We have a small water cylinder that children put together, and its open end needs a closure that guides the rod and keeps the piston in.

Take the barrel's end face as datum. The barrel is 12.5 mm outside. Two nibs stand above and below the axis, 3 mm wide and 13.45 mm over their crests. Each has a square catching face 4.7 mm back from the end, and an 8 degree ramp toward the end. The rod is 5.6 mm across and slides 22.5 mm, some eight times a minute.

If somebody forces the mechanism, the piston may push outward with 31 N. Below the axis there is a flat surface at 9.5 mm. On one side a foot stands on it, 3.2 mm high, with its near edge 6.8 mm from the middle; above that, 12 mm are free to each side.

It goes on by a push of the thumb, without tools, and gets wet now and then. The yearly need is 200,000.

The closure has to stretch over two nibs and spring back, many times, which suits acetal. It is injection moulded as a cup 15.6 mm in diameter and 8.5 mm long.

The bore is 12.85 mm, so the nibs stand 0.3 mm proud of it on each side. At the open end a 2.2 mm band rides up the ramps and drops behind the catching faces with 0.1 mm to spare. Two windows, 3.4 mm wide at that band, take the nibs. It should latch at some 40 N, and the square faces then hold against the piston's 31 N; both need a test.

The windows run on through the end face. Cavity and core can then shut on each other there, on faces with 3 degrees of draft, without slides for the latches.

The end wall is 1.5 mm thick, with a 5.9 mm hole that leaves the rod 0.3 mm. Two recessed side frames make the cap 18 mm wide; below the axis it takes only 7.8 mm. The foot's upper edge is 9.3 mm from the axis, so the round cup passes it by 1.5 mm. The recesses open sideways, and the mould needs a slide for each.

The model, in FreeCAD:

```python
"""Cap. z runs from its open end to the end wall, and the barrel's end face lies at z = 7; x is upright, y runs to the sides."""

import math
import FreeCAD as App
import Part
from FreeCAD import Vector

DRAFT = 1
CORE_DRAFT = 0.6
LEAD_IN = 0.3
BARREL_D = 12.5
CAP_D, CAP_L, CAP_T, LATCH_W, LATCH_BAR = 15.6, 8.5, 1.5, 3, 2.2
CAP_SEAT_D = BARREL_D + 0.35
CAP_FRAME_R, CAP_FRAME_H = 9, 5.4
WINDOW_R, WINDOW_W, WINDOW_DRAFT = 5.6, LATCH_W + 0.4, 3  # the mould's halves shut on each other in the latch windows
RECESS_R, RECESS_H, RECESS_ENDS = 7.6, 2.6, (1.2, 6)
ROD_D = 5.6


def pad(x0, x1, y0, y1, z0, z1, taper=DRAFT):
    """A rectangular block from z0 to z1, narrowing by the taper."""
    inset = slope(z1 - z0, taper)
    # a wedge narrows along y, so it is drawn lying down and turned upright
    wedge = Part.makeWedge(x0, z0, -y1, -y1 + inset, x0 + inset,
                           x1, z1, -y0, -y0 - inset, x1 - inset)
    return wedge.rotated(Vector(0, 0, 0), Vector(1, 0, 0), 90)


def boss(d, z0, z1, taper=DRAFT):
    """A round boss or pocket, d across at z0, narrowing to z1."""
    return Part.makeCone(d / 2, d / 2 - slope(z1 - z0, taper), z1 - z0, Vector(0, 0, z0))


def slope(length, angle=DRAFT):
    return abs(length) * math.tan(math.radians(angle))


def bore(mouth, end, d):
    """A pin hole right through, with a lead-in at the mouth and at the end."""
    r = d / 2
    near = Part.makeCone(r + LEAD_IN, r, LEAD_IN, Vector(0, 0, mouth))
    middle = Part.makeCylinder(r, end - mouth - 2 * LEAD_IN, Vector(0, 0, mouth + LEAD_IN))
    far = Part.makeCone(r, r + LEAD_IN, LEAD_IN, Vector(0, 0, end - LEAD_IN))
    return near.multiFuse([middle, far])


def cap_recess(way, reach):
    y0, y1 = sorted((way * RECESS_R, way * reach))
    z0, z1 = RECESS_ENDS
    return Part.makeBox(RECESS_H, y1 - y0, z1 - z0, Vector(-RECESS_H / 2, y0, z0))


def latch_window(way):
    x0, x1 = sorted((way * WINDOW_R, way * CAP_FRAME_R))
    return pad(x0, x1, -WINDOW_W / 2, WINDOW_W / 2, LATCH_BAR, CAP_L, -WINDOW_DRAFT)


cap = boss(CAP_D, 0, CAP_L)
cap = cap.makeChamfer(0.4, [e for e in cap.Edges if e.CenterOfMass.z > CAP_L - 0.01])
cap = cap.fuse(pad(-CAP_FRAME_H / 2, CAP_FRAME_H / 2, -CAP_FRAME_R, CAP_FRAME_R, 0, CAP_L - 1.8))
cap = cap.fuse(pad(-CAP_FRAME_H / 2 + 0.2, CAP_FRAME_H / 2 - 0.2, 0.2 - CAP_FRAME_R, CAP_FRAME_R - 0.2, CAP_L - 1.8, CAP_L - 0.5, 45))
cap = cap.removeSplitter()
cap = cap.cut(boss(CAP_SEAT_D, 0, CAP_L - CAP_T, CORE_DRAFT))
cap = cap.cut(bore(CAP_L - CAP_T, CAP_L, ROD_D + 0.3))
for way in (1, -1):  # latch windows, and the recesses of the side frames
    cap = cap.cut(latch_window(way))
    cap = cap.cut(cap_recess(way, CAP_FRAME_R))

result = cap.removeSplitter()
Part.show(result)
```
